A worm gearmotor raises and lowers a mower's cutter through this screw. It must hold its height with the power off.

The motor stands under a plate; let the plate's top be z = 0. Its 6 mm shaft has a flat 2.5 mm from the axis and ends at z 11.5. It turns at 150 rpm with 0.2 N m. Overhead, a plastic bridge has its underside at z 73, with a 5.3 mm hole 6 mm deep. A brass nut, 13.5 mm long, travels between z 19 and z 72.5 at about 3 mm/s.

Normal load is 150 N. Against an end stop or a jam it reaches 390 N, up or down, and an upward pull should not rest on the motor's shaft alone. The space is dry and gets no regular greasing. Annual need: 20,000.

Speed and holding settle the thread. M8 × 1.25 at 150 rpm gives 3.1 mm/s, and its 3.2° climb is far below the friction angle, so it cannot run back. Stainless 303 turns cleanly, does not rust and runs well in brass.

The lower end is a 14 mm hub with a 6 mm socket, 11 mm deep. It starts 1 mm above the plate, and an M4 set screw bears on the shaft's flat. A relief 6.2 mm across lets the threading tool run out just above the hub and below the nut's lowest place. At 390 N it sees 390 / 30 = 13 MPa.

The top ends in a 5 mm journal in the bridge's hole, which keeps the screw from whipping. The shoulder below it stops 0.4 mm short of the bridge: free in normal running, but if the screw is pulled up, the bridge takes the load.

The model, in FreeCAD:

```python
"""Lead screw. z = 0 is the underside of its hub, 1 above the plate's top; GUIDE_Z, ROD_Z, BRIDGE_Z and LEAD_Z are heights above the ground."""

import FreeCAD as App
import Part
from FreeCAD import Vector

WALL = 3
GUIDE_Z = 114
LEAD_D = 8
ROD_LENGTH = 80
SOCKET_DEPTH = 7
ROD_Z = GUIDE_Z + WALL
BRIDGE_Z = ROD_Z + ROD_LENGTH - SOCKET_DEPTH


def section(*points):
    """A half section (radius, height), to be revolved about z."""
    return Part.Face(Part.makePolygon([Vector(r, 0, z) for r, z in points + points[:1]]))


LEAD_Z = ROD_Z + 1
LEAD_HUB, LEAD_HUB_LENGTH, LEAD_RELIEF, LEAD_JOURNAL, LEAD_SOCKET, LEAD_SET_Z = 14, 14, (6.2, 3), (5, 6), (6, 11), 5.5
LEAD_SHOULDER = BRIDGE_Z - 0.4 - LEAD_Z

r, hub, relief, journal = LEAD_D / 2, LEAD_HUB_LENGTH, LEAD_RELIEF[0] / 2, LEAD_JOURNAL[0] / 2
end = LEAD_SHOULDER + LEAD_JOURNAL[1]
screw = section((0, 0), (LEAD_HUB / 2, 0), (LEAD_HUB / 2, hub), (relief, hub), (relief, hub + LEAD_RELIEF[1]), (r, hub + LEAD_RELIEF[1]), (r, LEAD_SHOULDER - 0.8), (r - 0.8, LEAD_SHOULDER),
                (journal, LEAD_SHOULDER), (journal, end - 0.5), (journal - 0.5, end), (0, end)).revolve(Vector(0, 0, 0), Vector(0, 0, 1), 360)
screw = screw.cut(Part.makeCylinder(LEAD_SOCKET[0] / 2, LEAD_SOCKET[1]))
screw = screw.cut(Part.makeCylinder(4 / 2, LEAD_HUB, Vector(0, 0, LEAD_SET_Z), Vector(0, 1, 0)))

result = screw.removeSplitter()
Part.show(result)
```
